Background: the electronics of a small robot bicycle stand on this part, which also ties the two side plates together at the top. Datum: centre plane, level with the plates' top edges, midway between the wheels; x runs rearward.

- Circuit board: 96 x 59 mm, centred at x = 15; 2.7 mm holes 44.5 mm ahead and behind, 26 mm to each side. Solder tails stand 1.2 mm below it, and leads up to 1.5 mm thick cross under it.
- Plates: 3 mm thick, inner faces 32 mm apart; screw holes at x = -6.5, 14 and 34.5, 4.5 mm down, in recesses at least 5.4 mm wide and 1 mm deep.
- Leads come up at x = -22 to -14, within 15 mm of centre, and at x = 45, 9 mm right.
- A flywheel turns at x = 24.5 to 28.5, its top 4.5 mm down.
- A servo screw's head, 4 mm wide, stands 0.8 mm above the plates' top edges at x = -24, on the centre plane, and shifts 0.5 mm each way with the belt's setting. From x = 31 rearward the gearmotor's cradle reaches up to 8.4 mm below those edges.
- Pushing in a module loads one board hole with up to 21 N.
- 300 a year; indoors.

A plate of the board's own outline, 2.5 mm thick, rests on the side plates' top edges. Four posts, 7 mm square and 5.5 mm high, carry the board. That height leaves room for solder tails and crossing leads.

The posts' centres stand 7 mm outside the side plates. With 21 N on one, a strip only as wide as the post sees 21 × 7 / 7.3 = 20 MPa, which printed resin carries. Resin printing suits posts above and ribs below in one piece, without a mould for 300 a year.

Three ribs, 2 mm wide and 8 mm deep, cross between the plates and end in lugs with spigots and screw pilots. Through them the deck holds the plates at their spacing. The ribs stand ahead of the flywheel and behind it.

Openings let the leads up at the front and at the right rear, with one more between them. The front one also clears the servo screw's head. None lies over the flywheel, so that a slack lead can't drop on to it.

CAD program (CadQuery, mm):

```python
"""Deck. Its origin is in its underside, above the middle of the wheelbase."""

from math import cos, radians
import cadquery as cq

LEAD_IN = 0.3
WHEELBASE = 160
REAR_X = WHEELBASE / 2
FRAME_W, PLATE_T = 38, 3
OUTER_Y = FRAME_W / 2
INNER_Y = OUTER_Y - PLATE_T
TOP_Z = 93.5
PRINT_HOLE = 3
SCREW_PILOT = 2
PILOT_DEPTH = 8
SPIGOT_D = 5
SPIGOT_H = 1
LUG, LUG_DEPTH = 7, 8.5
DRIVE_CENTRES = 57
DRIVE_SLOPE = 52.5
GEARMOTOR_X = REAR_X - DRIVE_CENTRES * cos(radians(DRIVE_SLOPE))
DECK_X, DECK_L, DECK_W, DECK_T, POST, POST_H = 15, 96, 59, 2.5, 7, 5.5
POSTS = [(DECK_X + i * (DECK_L - POST) / 2, j * (DECK_W - POST) / 2) for i in (-1, 1) for j in (-1, 1)]
DECK_SCREW_X, DECK_SCREW_PITCH, DECK_SCREW_Z = 14, 20.5, 89
DECK_SCREWS = [(DECK_SCREW_X + i * DECK_SCREW_PITCH, DECK_SCREW_Z) for i in (-1, 0, 1)]
GUARD_X = DECK_SCREW_X - DECK_SCREW_PITCH / 2
DECK_OPENINGS = [(-19, 0, 16, 30), (GUARD_X, 0, 12, 30), (GEARMOTOR_X + 3, 9, 17, 10)]  # x, y, length, width; none over the flywheel


def shifted(points, x, z):
    return [(px - x, pz - z) for px, pz in points]


def side_fixings(body, points):
    """A locating spigot with a pilot hole on both sides of a cross member, at each (x, z)."""
    spigots = (
        cq.Workplane("XZ", origin=(0, -INNER_Y, 0))
        .pushPoints(points)
        .circle(SPIGOT_D / 2)
        .extrude(SPIGOT_H)
        .edges("<Y")
        .chamfer(LEAD_IN)
    )
    pilots = (
        cq.Workplane("XZ", origin=(0, -INNER_Y - SPIGOT_H, 0))
        .pushPoints(points)
        .circle(SCREW_PILOT / 2)
        .extrude(-PILOT_DEPTH)
    )
    for tool in (spigots, spigots.mirror("XZ")):
        body = body.union(tool)
    for tool in (pilots, pilots.mirror("XZ")):
        body = body.cut(tool)
    return body


screws = shifted(DECK_SCREWS, 0, TOP_Z)
deck = (
    cq.Workplane("XY", origin=(DECK_X, 0, 0))
    .rect(DECK_L, DECK_W)
    .extrude(DECK_T)
    .edges("|Z")
    .fillet(1)
)
for x, y, length, width in DECK_OPENINGS:
    opening = cq.Workplane("XY", origin=(x, y, 0)).rect(length, width).extrude(DECK_T).edges("|Z").fillet(2)
    deck = deck.cut(opening)

posts = (
    cq.Workplane("XY", origin=(0, 0, DECK_T))
    .pushPoints(POSTS)
    .rect(POST, POST)
    .extrude(POST_H)
    .edges("|Z")
    .fillet(1)
)
post_holes = cq.Workplane("XY").pushPoints(POSTS).circle(PRINT_HOLE / 2).extrude(DECK_T + POST_H)
deck = deck.union(posts).cut(post_holes)

# Ribs with a lug at each end, between the side plates
for x, z in screws:
    rib = (
        cq.Workplane("XY", origin=(x, 0, z - LUG / 2))
        .box(2, 2 * INNER_Y, LUG / 2 - z, centered=(True, True, False))
        .rarray(1, 2 * INNER_Y - LUG_DEPTH, 1, 2)
        .box(LUG, LUG_DEPTH, LUG / 2 - z, centered=(True, True, False))
    )
    deck = deck.union(rib)

result = side_fixings(deck, screws)
```
